Each finger chain of an exoskeleton glove swings sideways by 20 degrees either way on an aluminium post, and this bearing sits between the post and the chain's nylon root link. With the post's collar face as datum, the stem is 5.96 mm thick with a 0.6 mm fillet at the 11 mm collar, the link's 7 mm bore begins 0.75 mm up and ends at 9.8 mm, and a shim ring of 8 mm outside diameter is fixed 10.1 mm up to keep the link on. A fingertip load bends the joint with up to 2.2 N m; it runs dry beside a magnet sensor, so it must be non-magnetic, and 300 a year are needed.

Dry, slow swinging against aluminium suits acetal, which is also non-magnetic and turns to close sizes.

The bush is 10 mm long, from the collar to just below the shim ring. Length matters most here, since the load is a bending moment: over 9.5 mm of bore, 6 × 2200 / (5.96 × 9.5²) gives about 25 MPa at the ends, which acetal bears at rest.

Its outside is 7.03 mm for a press fit in the link. The bore is reamed to 6.03 mm, for 0.07 mm of play on the post before pressing closes it a little. A flange, 11 mm across and 0.75 thick, carries the link on the collar. The far end stands 0.2 mm proud of the link, so the bush and not the rough nylon meets the shim ring, with 0.1 mm of end play.

A 0.5 mm countersink in the flange makes room for the post's fillet, and a 0.3 mm chamfer leads the bush in.

The part in build123d (millimetres):

```python
"""Splay bush."""

from build123d import *

LEAD = 0.3
SPLAY_BUSH_D = 7.03
SPLAY_BUSH_BORE = 6.03
SPLAY_BUSH_L = 10
SPLAY_FLANGE_D = 11
SPLAY_FLANGE_T = 0.75
SPLAY_RELIEF = 0.5


def area(*corners):
    """A polygon that faces +z, whichever way its corners run."""
    turning = sum(a[0] * b[1] - a[1] * b[0] for a, b in zip(corners, corners[1:] + corners[:1]))
    return Face(Wire.make_polygon(corners if turning > 0 else corners[::-1]))


def turned(*profile):
    """A round piece from its half section (radius, z)."""
    with BuildPart() as part:
        revolve(Plane.XZ * area(*profile), Axis.Z)
    return part.part


bore, r, flange = SPLAY_BUSH_BORE / 2, SPLAY_BUSH_D / 2, SPLAY_FLANGE_D / 2

result = turned((bore, SPLAY_RELIEF), (bore + SPLAY_RELIEF, 0), (flange, 0), (flange, SPLAY_FLANGE_T), (r, SPLAY_FLANGE_T), (r, SPLAY_BUSH_L - LEAD), (r - LEAD, SPLAY_BUSH_L), (bore, SPLAY_BUSH_L))
```
